This rod lifts one eighth of a loaded 300 t transporter and also serves as its suspension strut. It moves 100 mm in an upright barrel of 160 mm bore. Measured from the barrel's floor, on which it rests when lowered, the gland that ends its travel begins at 155 mm and has a bore of 130 mm. A tray rests on the rod's top at 224 mm, in a recess 130 mm wide and 5 deep, and is held by six M12 screws on a 96 mm circle that reach 19 mm into the rod. Oil at up to 250 bar comes in from above, through a load-holding valve with an M27 x 2 stud to ISO 6149 on the rod's axis, and must reach the room under the piston. The yearly quantity is 48.

At 250 bar the 160 mm bore gives 503 kN. The rod is 130 mm thick, so even at its drilled top the stress is only about 42 MPa, and plain C45 is enough. That diameter leaves a shoulder 15 mm wide, which meets the gland as the upper stop.

Piston and rod are turned in one piece, so there is no joint to seal or work loose. The piston is 55 mm high, which leaves 100 mm of travel below the gland. It has a 10 mm seal groove between two 15 mm grooves for wear bands, which keep steel off the bore.

A 20 mm hole along the axis brings the oil down. A shallow recess of 60 mm in the foot lets the pressure spread when the piston rests on the floor. The top has the valve's port with its sealing cone, and six M12 threads 24 deep. The running surface is ground and hard chromed for the rod seal.

The part in CadQuery (millimetres):

```python
"""Piston rod."""

import math
import cadquery as cq

PITCH = {4: 0.7, 5: 0.8, 6: 1, 8: 1.25, 10: 1.5, 12: 1.75, 16: 2, 20: 2.5, 24: 3, 30: 3.5}  # ISO 261 coarse threads
TAP_DRILL = {4: 3.3, 5: 4.2, 6: 5, 8: 6.8, 10: 8.5, 12: 10.2, 16: 14, 20: 17.5, 24: 21, 30: 26.5}


def polar(radius, angle):
    return (radius * math.cos(math.radians(angle)), radius * math.sin(math.radians(angle)))


def ring(radius, count, start=0):
    return [polar(radius, start + 360 * k / count) for k in range(count)]


DECK_Z = 445
DECK_T = 25
UNDER_Z = DECK_Z - DECK_T
SLEW_H = 56
SLEW_Z = UNDER_Z - SLEW_H
TRAY_RIM = 30
TRAY_Z = SLEW_Z - TRAY_RIM
RAISED = 50
BORE, ROD_D, PISTON_H, ROD_SPIGOT = 160, 130, 55, 5
BARREL_Z = 35
BARREL_FLOOR = 30
ROD_Z = BARREL_Z + BARREL_FLOOR + RAISED
ROD_L = TRAY_Z + ROD_SPIGOT - ROD_Z
ROD_SCREWS = ring(48, 6, 0)
OIL_WAY = 20
BANDS, BAND_W, BAND_ROOT = (4, 36), 15, 155
SEAL_AT = 22.5
SEAL_W = 10
SEAL_ROOT = 140
PORT_THREAD, PORT_PITCH, PORT_TAP = 27, 2, 24  # ISO 6149 port M27 x 2
PORT_MOUTH, PORT_CONE, PORT_ANGLE = 29.4, 3.1, 15  # its cone for the O-ring on the valve's stud: diameter, depth and angle


def tapped(body, z, points, size, depth):
    return (
        body.union(cq.Workplane("XY")) if False else body
    ).copyWorkplane(cq.Workplane("XY", origin=(0, 0, z))).pushPoints(points).hole(size, depth).pushPoints(points).hole(
        TAP_DRILL[size], depth + math.ceil(3 * PITCH[size])
    )


PORT_THROAT = PORT_MOUTH - 2 * PORT_CONE * math.tan(math.radians(PORT_ANGLE))
PORT_START = ROD_L - PORT_CONE - (PORT_THROAT - PORT_THREAD) / 2
PORT_SEAT = [(PORT_THREAD, PORT_START), (PORT_THROAT, ROD_L - PORT_CONE), (PORT_MOUTH, ROD_L)]
ROD_IN = [(60, 0), (60, 3), (OIL_WAY, 3), (OIL_WAY, ROD_L - PORT_TAP - 7), (PORT_THREAD - PORT_PITCH, ROD_L - PORT_TAP - 6), (PORT_THREAD - PORT_PITCH, ROD_L - PORT_TAP), (PORT_THREAD, ROD_L - PORT_TAP), *PORT_SEAT]
ROD_GROOVES = [(BAND_ROOT, BANDS[0], BANDS[0] + BAND_W), (SEAL_ROOT, SEAL_AT, SEAL_AT + SEAL_W), (BAND_ROOT, BANDS[1], BANDS[1] + BAND_W)]

rod = (
    cq.Workplane("XY")
    .circle((BORE - 0.6) / 2)
    .extrude(PISTON_H)
    .edges("%CIRCLE")
    .chamfer(1)
    .faces(">Z")
    .workplane()
    .circle((ROD_D - 0.04) / 2)
    .extrude(ROD_L - PISTON_H)
    .faces(">Z")
    .edges()
    .chamfer(2)
)
oil_way = (
    cq.Workplane("XZ")
    .polyline([(0, 0), *[(d / 2, z) for d, z in ROD_IN], (0, ROD_L)])
    .close()
    .revolve(360, (0, 0, 0), (0, 1, 0))
)
rod = rod.cut(oil_way)
for root, start, end in ROD_GROOVES:
    rod = rod.cut(cq.Workplane("XY", origin=(0, 0, start)).circle(BORE / 2).circle(root / 2).extrude(end - start))
rod = tapped(rod, ROD_L, ROD_SCREWS, 12, 24)

result = rod
```
